- Stations in mm from the chassis face; minus is toward the wheel.
- The shaft carries a robot mower's wheel and takes torque from the last gear carrier.
- Wheel hub: 8 mm bore with one flat, 7 across, up to 26 long from −31.5. Its nut needs 14 mm of M5 thread beyond.
- Two 608 bearings, 8 mm bore, at 2–9 and 13–20, with a loose spacer between. The shaft must stop the first one from moving toward the wheel.
- Carrier: at 20–25, bore 7.96 with a flat 7 across.
- Rubber seal for a 10 mm track, at −3.5 to 0.5, pushed on last from the wheel end.
- Loads: 300 N radial at −18.5, 110 N axial, 4.5 N·m at up to 45 rpm.
- Rain and wet grass outside. 40,000 a year.

Wet grass and a rubbing seal call for a stainless steel that hardens, so the shaft is 420, turned from toughened bar. The flats are milled. It is induction hardened short of the thread, which stays tough, then ground.

Bending is worst at the outer bearing: 300 N × 24 mm / 50.3 mm³ = 143 MPa, which 8 mm of this steel carries easily.

One 10 mm collar does two jobs. Its surface is the seal track, and its rear face stops the first bearing. A 30° ramp opens the seal's lips as they slide on. Because the rest of the shaft is 8 mm, the lips clear the thread and the flat's edges. The collar's 0.3 mm root radius fits under the bearing's corner.

The wheel flat ends just before the ramp. A second flat, from 19.7 to the end, drives from the carrier, so neither joint needs a key.

The model, in FreeCAD:

```python
"""Output shaft."""

import math
import FreeCAD as App
import Part
from FreeCAD import Vector

LEAD = 0.3
HUB_END = 16
PILOT_L = 4
SHAFT_D = 8
SHAFT_OUT = 31.5
STUD_D = 5
STUD_L = 14
SHAFT_EDGE = 0.5
STUD_EDGE = 0.6
FLAT_AF, WHEEL_FLAT_L = 7, 26  # drive flats for the wheel and the output carrier
OUTER_BEARING_AT = 2  # it is held both ways, and the inner bearing floats
COLLAR_D, COLLAR_ROOT, RAMP_ANGLE = 10, 0.3, 30  # the seal's track and its lead-in to DIN 3760; the lips clear flat and thread
RAMP_AT = WHEEL_FLAT_L - SHAFT_OUT + 0.1
CARRIER_T = 4
CARRIER_HUB_L = 1
CARRIER_AT = HUB_END + PILOT_L + CARRIER_HUB_L
SHAFT_END = CARRIER_AT + CARRIER_T
CARRIER_FLAT_AT = CARRIER_AT - CARRIER_HUB_L - LEAD


def slope(degrees):
    return math.tan(math.radians(degrees))


def polyline(*corners):
    """Edges in the XZ plane through corners (radius, z)."""
    return Part.makePolygon([Vector(x, 0, z) for x, z in corners]).Edges


COLLAR_AT = RAMP_AT + (COLLAR_D - SHAFT_D) / 2 / slope(RAMP_ANGLE)

r, collar, stud, tip = SHAFT_D / 2, COLLAR_D / 2, STUD_D / 2, -SHAFT_OUT - STUD_L
root_mid = COLLAR_ROOT * (1 - math.sqrt(0.5))

lower = polyline((0, tip), (stud - STUD_EDGE, tip), (stud, tip + STUD_EDGE), (stud, -SHAFT_OUT), (r - SHAFT_EDGE, -SHAFT_OUT),
                 (r, SHAFT_EDGE - SHAFT_OUT), (r, RAMP_AT), (collar, COLLAR_AT), (collar, OUTER_BEARING_AT),
                 (r + COLLAR_ROOT, OUTER_BEARING_AT))
root = Part.Arc(Vector(r + COLLAR_ROOT, 0, OUTER_BEARING_AT),
                Vector(r + root_mid, 0, OUTER_BEARING_AT + root_mid),
                Vector(r, 0, OUTER_BEARING_AT + COLLAR_ROOT)).toShape()
upper = polyline((r, OUTER_BEARING_AT + COLLAR_ROOT), (r, SHAFT_END - SHAFT_EDGE), (r - SHAFT_EDGE, SHAFT_END),
                 (0, SHAFT_END), (0, tip))

section = Part.Face(Part.Wire(lower + [root] + upper))
shaft = section.revolve(Vector(0, 0, 0), Vector(0, 0, 1), 360)

for start, length in ((-SHAFT_OUT, WHEEL_FLAT_L), (CARRIER_FLAT_AT, SHAFT_END - CARRIER_FLAT_AT)):
    shaft = shaft.cut(Part.makeBox(SHAFT_D, r, length, Vector(-SHAFT_D / 2, -FLAT_AF, start)))

result = shaft
Part.show(result)
```
